- Job: outer support of the pin through which a pallet truck's rocker drives a push rod. The rocker's arm holds the pin's inner end.
- Datum: the rocker shaft's axis, seen from the side, with y to the rear and z up.
- Rocker tube: 38 mm outside, centred on the datum; the lug is fixed to it.
- Rod pin: 16 mm, parallel to the shaft, at y = −10.4, z = −38.6. It must not turn or slide in the lug.
- Along the shaft, 11.5 mm is free between the rod's face and the tube's end.
- The finished rocker is slid in from the front under a flange, which leaves 20 mm above the shaft's axis.
- Load: the rod brings 34 kN, mostly along y; the lug takes about 19 kN of it.
- 800 a year, two to a truck.

With 11.5 mm of width to use, I take 10 mm S355 plate. The pin then bears on it with 19,000 / (16 × 10) = 120 MPa. Just under the tube the lug is about 45 mm wide, and bending there comes to 19 kN × 19.6 mm / 3,375 mm³ = 110 MPa.

A full ring round the tube would stand 27 mm above the axis and catch the flange when the rocker goes in. So the lug is a saddle, cut off 8 mm above the axis. It still hugs the tube over some 230°, which leaves a long weld.

The eye round the pin has a radius of 16. A 4 mm hole crosses it from front to rear, for a spring pin that holds the rod pin. The outline is laser cut, and the pin's hole is reamed in line with the arm after welding, since the weld would pull it out of line.

The part in FreeCAD (millimetres):

```python
"""Rocker lug."""

import math
import FreeCAD as App
import Part
from FreeCAD import Vector


def sin(a): return math.sin(math.radians(a))


def cos(a): return math.cos(math.radians(a))


def polar(r, a): return r * cos(a), r * sin(a)


HUB_R = 26
ROCKER_D = 38
LUG_R = 16
LUG_T = 10
ROD_PIN_D = 16
LEVER_PIN = polar(40, -105)  # from the rocker shaft


def outline(first, second):
    """The face in the YZ plane inside the outline round two circles (y, z, radius)."""
    (y1, z1, r1), (y2, z2, r2) = first, second
    along = math.degrees(math.atan2(z2 - z1, y2 - y1))
    spread = math.degrees(math.acos((r1 - r2) / math.hypot(y2 - y1, z2 - z1)))

    def on(circle, a):
        y, z, r = circle
        return Vector(0, y + r * cos(a), z + r * sin(a))

    a, b = along + spread, along - spread
    edges = [
        Part.Arc(on(first, a), on(first, along + 180), on(first, b)).toShape(),
        Part.LineSegment(on(first, b), on(second, b)).toShape(),
        Part.Arc(on(second, b), on(second, along), on(second, a)).toShape(),
        Part.LineSegment(on(second, a), on(first, a)).toShape(),
    ]
    return Part.Face(Part.Wire(edges))


def holes_across(d, *spots):
    """Holes along x through (y, z)."""
    return [Part.makeCylinder(d / 2, 600, Vector(-300, y, z), Vector(1, 0, 0)) for y, z in spots]


def hole_along(d, x, z):
    """A hole along y."""
    return Part.makeCylinder(d / 2, 600, Vector(x, -300, z), Vector(0, 1, 0))


def make_rocker_lug():
    """A saddle under the tube, so that the rocker slides out under the side's flange."""
    profile = outline((0, 0, HUB_R + 1), (*LEVER_PIN, LUG_R))
    profile.translate(Vector(-LUG_T / 2, 0, 0))
    lug = profile.extrude(Vector(LUG_T, 0, 0))
    lug = lug.cut(Part.makeBox(100, 100, 100, Vector(-50, -50, 8)))
    for tool in [
        *holes_across(ROCKER_D + 0.3, (0, 0)),
        *holes_across(ROD_PIN_D, LEVER_PIN),
        hole_along(4, 0, LEVER_PIN[1]),
    ]:
        lug = lug.cut(tool)
    return lug.removeSplitter()


result = make_rocker_lug()
Part.show(result)
```
